Top plate of a grapple frame, carrying the whole grapple from its slewing ring. Datum: the plane on which the ring sits, z up, x along the frame.

The inner ring is 281 mm across and 42 mm high, with a centring recess of 222 mm diameter, 3 mm deep, and inner teeth that leave a bore of 204 mm. Sixteen M10 × 55 screws on a 242 mm circle hold it, the first on +x. The outer ring's screw heads hang to z = −5 and come in to radius 153; they circle the frame and are tightened from below.

In the middle a swivel shaft stands on a foot, 84 mm across, at z = 2. It has a 49.95 mm spigot, 25 mm long, with hose fittings on its lower end, and four M8 screws on radius 34 at 45 degrees. Beneath, two 15 mm cheeks have their outer faces at y = ±90, with a 20 mm rim outside each. Tilt reaches 14 kN m. Water inside the ring must drain. We build 100 a year.

At 14 kN m the worst ring screw pulls 2 × 14/(16 × 0.121) = 14.5 kN, so thread depth and weldability count. I choose S355 plate, laser-cut and finished to 25 mm at the middle, so the swivel's spigot ends flush below and the hose fittings seal on it.

The disc is 290 mm across. It supports the whole inner ring and stays 8 mm inside the circling screw heads. A raised pilot, 221.8 mm across and 2 mm high, enters the ring's recess, and its top is the swivel's seat.

The ring screws reach 13 mm in. Their threads are 15.5 mm deep in blind holes, so none breaks out into the cheeks' welds below. A 10 mm drain at radius 90 lies between the swivel's foot and the ring.

Welding the cheeks will warp the plate. Seat, pilot, centre bore and threads are therefore cut from above once the frame is welded.

The part in build123d (millimetres):

```python
"""Frame flange. z = 0 is its underside; the ring sits at z = 23, the brief's datum."""

from math import cos, radians, sin
from build123d import *

ON = (Align.CENTER, Align.CENTER, Align.MIN)


def polar(radius, angle, about=(0, 0)):
    return about[0] + radius * cos(radians(angle)), about[1] + radius * sin(radians(angle))


def section(*points):
    """A half section (radius, z) to revolve about z."""
    return Face(Wire.make_polygon([(r, 0, z) for r, z in points]))


def drilled(d, depth, tap=None, tap_depth=0):
    """A blind hole down from z = 0, with its drill point and its thread at the major diameter."""
    mouth = [(tap / 2, 0), (tap / 2, -tap_depth), (d / 2, -tap_depth)] if tap else [(d / 2, 0)]
    return Solid.revolve(section((0, 0), *mouth, (d / 2, -depth), (0, -depth - 0.3 * d)), 360, Axis.Z)


M8 = (8, 1.25, 6.8)
M10 = (10, 1.5, 8.5)
LEAD_IN = 1
FLANGE_D = 290
FLANGE_T = 25
INNER_PILOT_D = 222
PILOT_H = 2
PILOT_PLAY = 0.2
INNER_BOLT_R = 121
INNER_BOLT_COUNT = 16
INNER_BOLTS = [polar(INNER_BOLT_R, 360 * k / INNER_BOLT_COUNT) for k in range(INNER_BOLT_COUNT)]
RING_TAP = (15.5, 18)  # blind, so that no hole comes out under a plate or in a weld
FLANGE_DRAIN = (90, 0)
DRAIN_D = 10
SWIVEL_SPIGOT_D = 50
SWIVEL_BOLTS = [polar(34, 45 + 90 * k) for k in range(4)]

with BuildPart() as flange:
    Cylinder(FLANGE_D / 2, FLANGE_T - PILOT_H, align=ON)
    Cylinder((INNER_PILOT_D - PILOT_PLAY) / 2, FLANGE_T, align=ON)
    chamfer(flange.edges().group_by(Axis.Z)[-1], LEAD_IN / 2)
    Hole(SWIVEL_SPIGOT_D / 2)
    chamfer(flange.edges().group_by(Axis.Z)[-1].sort_by(SortBy.RADIUS)[0], LEAD_IN / 2)
    with Locations(*((*at, FLANGE_T - PILOT_H) for at in INNER_BOLTS)):
        add(drilled(M10[2], RING_TAP[1], M10[0], RING_TAP[0]), mode=Mode.SUBTRACT)
    with Locations(*SWIVEL_BOLTS):
        Hole(M8[0] / 2)
    with Locations(FLANGE_DRAIN):
        Hole(DRAIN_D / 2)

result = flange.part
```
